We need a rod to hold down the cap of a press's oil reservoir. The reservoir is a tube of 63 mm bore that stands on an aluminium block, and the rod runs up its axis.

Heights are from the block's upper face. The block has an M10 thread that opens at 10 and is 16 deep; an oil drilling crosses just below it and must stay open. A long nut comes down through the cap, with an M10 thread from 266 to 284. Air enters through this nut and leaves by a side hole whose lower edge is at 287. Low on the rod sits a baffle, 1.9 thick with a 10.5 hole, between two M10 nuts 8.4 high; the lower nut rests at 10.

Air at 7 bar lifts the cap with 0.7 x 3,117 = 2.2 kN. The rod stands in hydraulic oil. Yearly need: 300.

The rod ties cap to block, carries the baffle, and must block neither the oil drilling nor the air hole. It is turned from tempered 42CrMo4 bar of 11.112 mm (7/16 inch), which leaves enough to cut a full M10 on each end. Oil wets it, so it stays bare.

It is 284 long and reaches from -4 to 280. That puts 14 of thread into the block and 14 into the nut. Below, the last 2 of the block's thread stay free, so the tip keeps out of the oil drilling. Above, 4 of spare thread let the nut draw the cap down, and the tip ends 7 under the air hole.

The lower thread must hold block, nuts and baffle: 14 + 8.4 + 1.9 + 8.4 = 32.7, so it is 36 long. The upper one is the same, and either end can go down.

The thread's 58 mm2 see 2,200 / 58 = 38 N/mm2 from the air, which leaves plenty for tightening. A plainer steel would also carry this.

CAD program (FreeCAD, mm):

```python
"""Stay rod. Draws the reservoir's cap onto its barrel.
z = 0 is the rod's lower end, 4 below the block's upper face"""

import FreeCAD as App
import Part
from FreeCAD import Vector

M10_D = 10  # major diameter
RELIEF = 3  # width of a thread's undercut or run-out
EDGE = 1
BASE_T, DAYLIGHT, TOP_T = 35, 405, 30
TOP_UNDER = BASE_T + DAYLIGHT
DECK = TOP_UNDER + TOP_T  # upper face of the top plate
FLANGE_T = 20
HEAD_T, WORK_BARREL_L, BLOCK_T, TOP_BARREL_L, CAP_T = 30, 165, 30, 306, 22
HEAD_Z = DECK + FLANGE_T
WORK_BARREL_Z = HEAD_Z + HEAD_T
BLOCK_Z = WORK_BARREL_Z + WORK_BARREL_L
TOP_BARREL_Z = BLOCK_Z + BLOCK_T
CAP_Z = TOP_BARREL_Z + TOP_BARREL_L
CAP_TOP = CAP_Z + CAP_T
TIE_D = 11.112
SPIGOT_H = 10
GLAND_Z = TOP_BARREL_Z + SPIGOT_H
STAY_NUT_L = 62
STAY_SCREWED = 14
STAY_THREAD = 36
STAY_Z = GLAND_Z - STAY_SCREWED
STAY_L = CAP_TOP - STAY_NUT_L + STAY_SCREWED - STAY_Z


def round_bar(d, z0, z1):
    return Part.makeCylinder(d / 2, abs(z1 - z0), Vector(0, 0, min(z0, z1)))


length = STAY_L
thread_length = STAY_THREAD

rod = round_bar(M10_D, 0, length)
rod = rod.makeChamfer(EDGE, [e for e in rod.Edges if isinstance(e.Curve, Part.Circle)])
rod = rod.fuse(round_bar(TIE_D, thread_length + RELIEF, length - thread_length - RELIEF))

result = rod.removeSplitter()
Part.show(result)
```
